The centre deck of a mowing robot hangs on four swinging links. Two of these parts, one each side, join its 3 mm sheet top to the links.

Measured from the deck's front edge and its top face, with the deck fully raised:
- Link pins at 146 and 506 mm back, both 98 mm up. Each is an M10 screw, clamped against a washer of 28 mm diameter.
- A cross shaft of 35 mm diameter has its axis 210 mm back and 149 mm up.
- The deck's rear edge is 590 mm back.

Loads and motion:
- Deck and side mowers weigh 69 kg, shared by both parts.
- A hump may push the raised deck up. It then also moves back, 4 mm in the first 36. The part must meet the shaft before the deck has risen 45 mm.
- Grass, water, vibration; 40 a year.

Standing on edge, a plate stiffens the thin deck and reaches up to the pins in one piece. I cut it by laser from 6 mm S235 and weld it along the deck's top.

Between the pins it is a web 40 mm high. Half the weight, 338 N, in the middle of the 360 mm between pins gives 30 N m. On 6 x 40² / 6 = 1,600 mm³ that is 19 MPa, without counting the deck's help.

At each pin the plate rises to 118 mm, 20 above the hole's centre, so that the washer lies fully on steel. The holes are 10.2 mm.

The front horn doubles as the upper stop. Its top runs on 34 mm behind the pin and then slopes down to the web. When the ground lifts the raised deck, this slope meets the shaft after about 36 mm.

The plate is 515 mm long and starts 15 mm behind the deck's front edge.

The part in CadQuery (millimetres):

```python
"""Deck spine, lying flat: x runs to the rear, y up from the deck's top face; the deck's front edge is at x = 190."""

import math
import cadquery as cq

PIN_PLAY = 0.2
LADDER_Z = 410
FLOOR_T = 2.5
FLOOR_Z = LADDER_Z - FLOOR_T
SHELL_Z = 210
SHELL_R = 210
DECK_Y = 400
SPINE_WEB = 40
LIFT_Y = (40, 400)
LIFT_LINK = 300
LIFT_DROP = 51
BLOCK_H = 36.5
BLOCK_PAD = (150, 44, 12)
LIFT_Z = FLOOR_Z - BLOCK_PAD[2] - BLOCK_H
SPINE_T = 6
SPINE_STOP = 34  # the spines reach so far behind their front pins, and meet the rear shaft if the ground lifts the raised deck

LINK_HIGH = math.asin(LIFT_DROP / LIFT_LINK)
SKIRT_Y = DECK_Y - SHELL_R


def make_deck_spine():
    front, rear = (y + LIFT_LINK * math.cos(LINK_HIGH) for y in LIFT_Y)
    height = LIFT_Z - LIFT_DROP - SHELL_Z
    start, end, web = SKIRT_Y + 15, rear + 24, SPINE_WEB
    outline = [
        (start, 0),
        (end, 0),
        (end, height + 20),
        (rear - 16, height + 20),
        (rear - 80, web),
        (front + SPINE_STOP + 64, web),
        (front + SPINE_STOP, height + 20),
        (front - 16, height + 20),
        (start, 15),
    ]
    spine = (
        cq.Workplane("XY")
        .polyline(outline)
        .close()
        .extrude(SPINE_T)
        .edges("|Z")
        .filter(lambda edge: edge.Center().y > web - 1)
        .fillet(15)
    )
    pins = (
        cq.Workplane("XY")
        .pushPoints([(front, height), (rear, height)])
        .circle((10 + PIN_PLAY) / 2)
        .extrude(SPINE_T)
    )
    return spine.cut(pins)


result = make_deck_spine()
```
